This is the visible face of a small camera head that tilts in a toy's nose. Datum: tilt axis (y), x to the rear, z up.
- The rear half meets it at x = 0, with an outline 31 mm wide, 48 mm high and rounded 14 mm at the corners. Its 7 mm trunnions cross the joint on the axis, at both sides.
- Camera: board 25 x 14 x 1 mm centred on (0, 0, -3), with holes at y = ±10. Its 8 mm lens ends at x = -13.5. Keep the view clear to 40 degrees off axis.
- Screws of 2.2 mm come from behind through those holes, to x = -6.
- An infrared LED of 5 mm, 8.6 mm long with a 1 mm flange, looks forward from above the lens.
- The surround leaves 16.3 mm to each side of the middle, 24.9 mm above the axis and 25.6 below, while the head turns from 20 degrees down to 25 up.
- 50,000 a year.

The head turns inside a close surround, so its outside is part of a ball of 24 mm radius about the tilt axis, cut flat at x = -10. Two round barrels stand out of the flat to x = -17: 18 mm across for the lens and 13 mm for the lamp. Tilted fully up, the lamp's barrel reaches 23 mm above the axis, so it stays clear.

The lens ends at the floor of a funnel 3.5 mm deep, which opens at 46 degrees a side and keeps the rim out of the picture. The lamp goes in from behind until its flange meets the wall, and its tip stays 1 mm behind the front.

Two posts end at x = -0.5, the front of the camera board. The screws clamp the board and join the halves in one go, with 5.5 mm of thread in each post. Half-round notches of 3.65 mm radius clear the trunnions.

Each notch starts 13 mm from the middle and runs outward from there: it passes through the side wall, which begins at 13.9 mm, and misses the posts, which end at 12.3 mm. A single cut right across the head would be plainer, but it scoops out the ends of both posts. They then touch the board only below z = -3.6, to one side of the screws, so the board can tip as it is clamped, and only 2.9 mm of each screw is held all round.

It is moulded in black ABS with 1.6 mm walls. All of it draws along x, so the mould needs no slides.

The part in OpenSCAD (millimetres):

```openscad
// Head front.

$fn = 96;

DRAFT = 0.75;
RIB_DRAFT = 0.6;
SMALL_PILOT = 1.75;
SMALL_BOSS = 4.6;
LAMP_BORE = 5.2;
HEAD_R = 24;
HEAD_W = 31;
HEAD_FRONT = -10;
HEAD_WALL = 1.6;
BARREL_X = -17;
LENS_Z = -3;
LENS_R = 9;
NIGHT_AT = [-5.5, 11];
NIGHT_R = 6.5;
CAMERA_SCREW_Y = 10;
CAMERA_BOARD = [25, 14, 1];
CAMERA_BARREL = 8;
TRUNNION_D = 7;
NOTCH_Y = 13;  // the trunnions' notches start here, between the screw posts and the side walls
eps = 0.01;

// A round boss or core pin along z: d across at its tip, wider toward its root.
module post(d, root, tip, draft = DRAFT) {
    wide = d / 2 + abs(tip - root) * tan(draft);
    translate([0, 0, min(root, tip)])
        cylinder(h = abs(tip - root),
                 r1 = root < tip ? wide : d / 2,
                 r2 = root < tip ? d / 2 : wide);
}

// A drafted hole for a thread-forming screw, d across half way down from its mouth.
module pilot(d, mouth, floor) {
    post(d - abs(floor - mouth) * tan(RIB_DRAFT), mouth + eps, floor, RIB_DRAFT);
    post(d, mouth + eps, mouth - 0.3, 45);
}

// A body of revolution from [radius, place along the axis].
module turned(points) {
    rotate_extrude() polygon(points);
}

module along_x(at) {
    translate(at) rotate([0, 90, 0]) children();
}

// The head is a ball about the tilt axis, flat at front and back.
module head_body(depth, start, end) {
    r = HEAD_R - depth;
    half = HEAD_W / 2 - depth;
    round_r = 14 - depth;
    side = 4;  // lean of the side walls
    steps = 32;
    cx = r - round_r;
    cy = half - cx * tan(side) - round_r / cos(side);
    arc = [for (i = [0:steps])
        let (a = (90 - side) * i / steps)
        [cx + round_r * cos(a), cy + round_r * sin(a)]];

    intersection() {
        rotate([-90, 0, 0])
            rotate_extrude($fn = 240)
                polygon(concat(
                    [[0, -half]],
                    [for (i = [steps:-1:0]) [arc[i][0], -arc[i][1]]],
                    arc,
                    [[0, half]]));
        translate([start, -30, -30]) cube([end - start, 60, 60]);
    }
}

face = HEAD_FRONT + HEAD_WALL;
board = -CAMERA_BOARD[2] / 2;
bore = CAMERA_BARREL / 2 + 0.15;

module lens_room() {
    turned([[0, BARREL_X - 1], [LENS_R - 1.2, BARREL_X - 1], [LENS_R - 1.2, BARREL_X],
            [bore, BARREL_X + 3.5], [bore + 0.07, face + 1], [0, face + 1]]);
    turned([[bore + 1.3, face + 1], [bore + 1.4, BARREL_X + 4.5],
            [LENS_R - 1.8, BARREL_X + 2.8], [LENS_R - 1.6, face + 1]]);
}

module night_room() {
    turned([[0, BARREL_X - 1], [NIGHT_R - 1.2, BARREL_X - 1], [NIGHT_R - 1.2, BARREL_X],
            [LAMP_BORE / 2 - 0.02, BARREL_X + 3.5], [LAMP_BORE / 2 + 0.05, face + 1], [0, face + 1]]);
    turned([[3.7, face + 1], [3.8, BARREL_X + 3.8],
            [NIGHT_R - 1.4, BARREL_X + 3.8], [NIGHT_R - 1.3, face + 1]]);
}

module shell() {
    difference() {
        union() {
            head_body(0, HEAD_FRONT, 0);
            along_x([0, 0, LENS_Z]) post(2 * LENS_R, face, BARREL_X, 1.5);
            along_x([0, NIGHT_AT[0], NIGHT_AT[1]]) post(2 * NIGHT_R, face, BARREL_X, 1.5);
        }
        head_body(HEAD_WALL, face, 1);
        along_x([0, 0, LENS_Z]) lens_room();
        along_x([0, NIGHT_AT[0], NIGHT_AT[1]]) night_room();
    }
}

difference() {
    union() {
        shell();
        for (s = [-1, 1])
            along_x([0, s * CAMERA_SCREW_Y, LENS_Z])
                post(SMALL_BOSS - 0.2, face - 0.5, board);
    }
    for (s = [-1, 1]) {
        along_x([0, s * CAMERA_SCREW_Y, LENS_Z])
            pilot(SMALL_PILOT, board, face);
        translate([0, s * (NOTCH_Y + 5), 0])
            rotate([90, 0, 0])
                cylinder(h = 10, r = TRUNNION_D / 2 + 0.15, center = true);
    }
}
```
